A welding robot's cast base is open underneath, and this part closes its cable room against dust and splashes. Seen from below, with the base's turning axis as datum and the connector bay towards −y, the opening is 320 mm across; the bay adds a 200 mm wide strip out to y = −198. M4 threads lie on a 168 mm radius at 22.5, 67.5, 112.5, 157.5, 202.5 and 337.5°, with two more at x = ±106, y = −190. The seat is 6 mm above the bed plate, and the foot round it is 340 mm square. The part also holds a cable clamp block, which has M5 threads at 103 and 147 mm radius on the 210° line; four cables twist as the robot turns. The joint is bedded in sealant. We need 300 a year.

The plate has to seal a wide opening and anchor one clamp, all within 6 mm of height. Laser-cut DC01 sheet, 2 mm thick, does this without a tool. It leaves 4 mm below, where the M5 button heads take 2.75 mm, so nothing touches the bed plate.

The outline is a 350 mm disc trimmed to 338 mm, which keeps it 1 mm inside the foot on each side. It laps the round opening by 9 to 15 mm, enough for the screws and a band of sealant. A 224 mm wide tongue runs out to 204 mm and covers the bay.

Eight 4.5 mm holes take the M4 screws. Two 5.5 mm holes let the clamp be screwed on from below before the plate goes up, so plate and clamp are fitted together. The cables' twist then ends at the clamp and does not reach the connectors.

CAD program (FreeCAD, mm):

```python
"""Floor plate. Seen from below."""

import math
import FreeCAD as App
import Part
from FreeCAD import Vector

SHEET = 2
CLEARANCE = {3: 3.4, 4: 4.5, 5: 5.5, 6: 6.6, 8: 9, 10: 11, 12: 13.5, 16: 18}


def polar(r, angle, about=(0, 0)):
    return (about[0] + r * math.cos(math.radians(angle)), about[1] + r * math.sin(math.radians(angle)))


def circle_of(count, d, start=0):
    return tuple(polar(d / 2, start + 360 * k / count) for k in range(count))


def oblong(x0, x1, y0, y1, r=0):
    """A block of sheet, with round upright edges if r is given."""
    block = Part.makeBox(x1 - x0, y1 - y0, SHEET, Vector(x0, y0, 0))
    if r:
        block = block.makeFillet(r, [e for e in block.Edges if e.BoundBox.ZLength > SHEET / 2])
    return block


def disc(d, x=0, y=0):
    return Part.makeCylinder(d / 2, SHEET, Vector(x, y, 0))


def screw_holes(points, size):
    return [disc(CLEARANCE[size], x, y) for x, y in points]


FOOT = 340
FLOOR_D, FLOOR_BAY = 350, (112, 204)  # the plate that closes the cable room from below
FLOOR_SCREWS = [*(at for at in circle_of(8, 336, 22.5) if at[1] > -100), (-106, -190), (106, -190)]  # seen from below
COIL_R, COIL_Z = 125, 31
COIL = [*((COIL_R, a, COIL_Z, a + 90, 0) for a in range(150, 331, 60)), (124, 31, 34, 125, 4), (103, 63, 40, 187, 9), (64, 91, 59, 238, 25),
        (19, 125, 97, 287, 48), (0, 0, 150, 310, 90)]  # the bundle's middle: radius, angle, height, bearing, rise
TRUNK_CLAMP_SCREWS = [(-22, 0), (22, 0)]

half, (side, back) = FOOT / 2 - 1, FLOOR_BAY
under_clamp = [polar(COIL_R + x, -COIL[0][1]) for x, _ in TRUNK_CLAMP_SCREWS]

plate = disc(FLOOR_D).common(oblong(-half, half, -half, half))
plate = plate.fuse(oblong(-side, side, -back, 0, 4)).removeSplitter()

result = plate.cut(screw_holes(FLOOR_SCREWS, 4) + screw_holes(under_clamp, 5))
Part.show(result)
```
